- The lower hull of a 6 kg inspection quadcopter. It joins arms and legs and houses the battery and avionics.
- Datum: centre of the hull's underside.
- Four 20 mm tube arms leave at 45°, axes 57 mm up, starting outward from (±97.5, ±137.5). Each rotor is 199 mm further out and lifts up to 25 N.
- Two 14 mm tube legs enter from below at x = ±105, y = 0, leaning 18° inward. A hard landing puts 90 N on each. Charging leads come up inside.
- Battery: 66 x 170 x 60 mm, 1.45 kg, needing air from below. An avionics shelf lies on it, with M3 screws on 88 x 140 mm.
- A lid closes the top, with M3 screws on 100 x 304 mm.
- Downward camera, 14 mm, at y = -120; 8 mm push button at y = 120.
- Hull and lid stay under 150 mm high, below the propellers.
- Sun and rain; 40 a year.

Sockets at 45° and at 18°, posts and a battery cradle in one piece would need a costly mould. At 40 a year I print it, standing on its floor, in ASA, which stands sunlight.

The shell is an octagon, 236 x 320 mm and 115 mm high, with 2.4 mm walls and a 3 mm floor. The loads go into thick sockets, not into these walls. Each arm sits 36 mm deep in a block 28 mm wide. 25 N × 199 mm is 5 N m, a pair of forces of about 210 N, or 0.6 MPa on the plastic. Holes are 0.2 mm over the tubes for glue, and a tapping screw locks each arm.

Each leg socket is 26 mm wide and 42 mm high. Two 4 mm ribs tie it to the battery cradle, since the leaning leg tries to tilt it. Smaller bores continue past arms and legs for the wires.

Posts take melted-in M3 inserts for shelf and lid. Twelve slots, 3 x 56 mm, air the battery.

The part in build123d (millimetres):

```python
"""Tub."""

import math
from build123d import *

PAD_Z = 585
SKID_X = 183
SKID_CAP_D = 20
HULL_X = 118
HULL_Y = 160
HULL_CORNER = 43
HULL_Z = 835
TUB_H = 115
HULL_WALL = 2.4
HULL_FLOOR = 3
BOOM_Z = 892
BOOM_D = 20
BOOM_WALL = 1.5
BOOM_SEAT = 36
BOOM_SCREW = 20
BOOM_ROOTS = [((sx * (HULL_X - 20.5), sy * (HULL_Y - 22.5)), math.degrees(math.atan2(sy, sx))) for sx, sy in ((1, 1), (-1, 1), (-1, -1), (1, -1))]
LEG_D = 14
LEG_WALL = 1.5
LEG_LEAN = 18
LEG_TO = 286
SKID_Z = PAD_Z + SKID_CAP_D / 2
PACK = (66, 170, 60)
SHELF_HOLES = (88, 140)
LID_HOLES = (100, 304)
CAMERA_Y = -120
VENT, VENT_X, VENT_Y = (3, 56), (58, 68, 78), 56  # slots in the floor beside the battery
POWER_BUTTON_Y = 120
GLUE_GAP = 0.2
LEAD_IN = 0.5
X = Vector(1, 0, 0)
Z = Vector(0, 0, 1)
CUT = Mode.SUBTRACT


def block(x, y, z, mode=Mode.ADD):
    """A box between two values on each axis; a single number is a width about zero."""
    (x0, x1), (y0, y1), (z0, z1) = (sorted(v) if isinstance(v, tuple) else (-v / 2, v / 2) for v in (x, y, z))
    with Locations((x0, y0, z0)):
        Box(x1 - x0, y1 - y0, z1 - z0, align=Align.MIN, mode=mode)


def rods(starts, way, d, length, mode=Mode.ADD):
    with Locations(*[Plane(Vector(p), z_dir=way).location for p in starts]):
        Cylinder(d / 2, length, align=(Align.CENTER, Align.CENTER, Align.MIN), mode=mode)


def holes(starts, way, d, depth):
    if starts:
        rods(starts, way, d, depth, CUT)


def cones(starts, way, d, angle):
    with Locations(*[Plane(Vector(p), z_dir=way).location for p in starts]):
        Cone(d / 2, 0, d / 2 / math.tan(math.radians(angle / 2)), align=(Align.CENTER, Align.CENTER, Align.MIN), mode=CUT)


def lead_in(starts, way, d):
    cones(starts, way, d + 2 * LEAD_IN, 90)


def plate(plane, points, thickness, radius=0, mode=Mode.ADD):
    with BuildSketch(plane) as outline:
        Polygon(*points, align=None)
        if radius:
            fillet(outline.vertices(), radius)
    extrude(outline.sketch, thickness, dir=plane.z_dir, mode=mode)


def rectangle(x, y):
    (x0, x1), (y0, y1) = (v if isinstance(v, tuple) else (-v / 2, v / 2) for v in (x, y))
    return [(x0, y0), (x1, y0), (x1, y1), (x0, y1)]


def octagon(x, y, corner, inset=0):
    x, y, corner = x - inset, y - inset, corner - inset * (2 - math.sqrt(2))
    half = [(x, corner - y), (x, y - corner), (x - corner, y), (corner - x, y)]
    return half + [(-u, -v) for u, v in half]


def grid(width, height, about=(0, 0)):
    return [(about[0] + x, about[1] + y) for x, y in rectangle(width, height)]


def level(points, z):
    return [(x, y, z) for x, y in points]


def hull(inset=0):
    return octagon(HULL_X, HULL_Y, HULL_CORNER, inset)


LEG_WAY = Vector(-math.sin(math.radians(LEG_LEAN)), 0, math.cos(math.radians(LEG_LEAN)))
SOCKET_TOP = BOOM_Z - HULL_Z + BOOM_D / 2 + 4
SHELF_Z = HULL_FLOOR + PACK[2]

floor, height = Plane.XY.offset(HULL_FLOOR), BOOM_Z - HULL_Z
with BuildPart() as tub:
    plate(Plane.XY, hull(), TUB_H)
    plate(floor, hull(HULL_WALL), TUB_H, mode=CUT)
    for (x, y), angle in BOOM_ROOTS:  # boom sockets
        out = X.rotate(Axis.Z, angle)
        plate(Plane((x, y, HULL_FLOOR), x_dir=out, z_dir=Z), rectangle((-BOOM_SEAT - 3, -1), BOOM_D + 8), SOCKET_TOP - HULL_FLOOR)
        holes([(x, y, height)], -out, BOOM_D + GLUE_GAP, BOOM_SEAT)
        lead_in([(x, y, height)], -out, BOOM_D + GLUE_GAP)
        holes([(x, y, height)], -out, BOOM_D - 2 * BOOM_WALL, BOOM_SEAT + 3)
        screw = Vector(x, y, SOCKET_TOP) - out * BOOM_SCREW
        holes([screw], -Z, 3.8, SOCKET_TOP - height)
        holes([screw], -Z, 2.7, 35)
    for s in (1, -1):  # leg sockets
        way, skid = Vector(s * LEG_WAY.X, 0, LEG_WAY.Z), Vector(s * SKID_X, 0, SKID_Z - HULL_Z)
        block((s * 80, s * (HULL_X - 1)), 26, (HULL_FLOOR, 42))
        for y in (-9, 13):  # ribs to the battery cradle
            plate(Plane.XZ.offset(-y), [(s * x, z) for x, z in ((PACK[0] / 2 + 2, HULL_FLOOR), (80, HULL_FLOOR), (80, 42), (PACK[0] / 2 + 2, HULL_FLOOR + 14))], 4)
        holes([skid], way, LEG_D + GLUE_GAP, LEG_TO + GLUE_GAP)
        holes([skid], way, LEG_D - 2 * LEG_WALL, LEG_TO + 20)
    plate(floor, rectangle(PACK[0] + 6, PACK[1] + 6), 14)  # battery cradle
    plate(floor, rectangle(PACK[0] + 0.6, PACK[1] + 0.6), 14, mode=CUT)
    rods(level(grid(*SHELF_HOLES), HULL_FLOOR), Z, 10, PACK[2])
    holes(level(grid(*SHELF_HOLES), SHELF_Z), -Z, 4, 8)
    rods(level(grid(*LID_HOLES), HULL_FLOOR), Z, 13, TUB_H - HULL_FLOOR)
    holes(level(grid(*LID_HOLES), TUB_H), -Z, 4, 8)
    holes([(0, CAMERA_Y, 0)], Z, 15, HULL_FLOOR)
    holes([(0, POWER_BUTTON_Y, 0)], Z, 8.4, HULL_FLOOR)
    with Locations(*[p for x in VENT_X for p in grid(2 * x, 2 * VENT_Y)]):
        Box(*VENT, 2 * HULL_FLOOR, mode=CUT)

result = tub.part
```
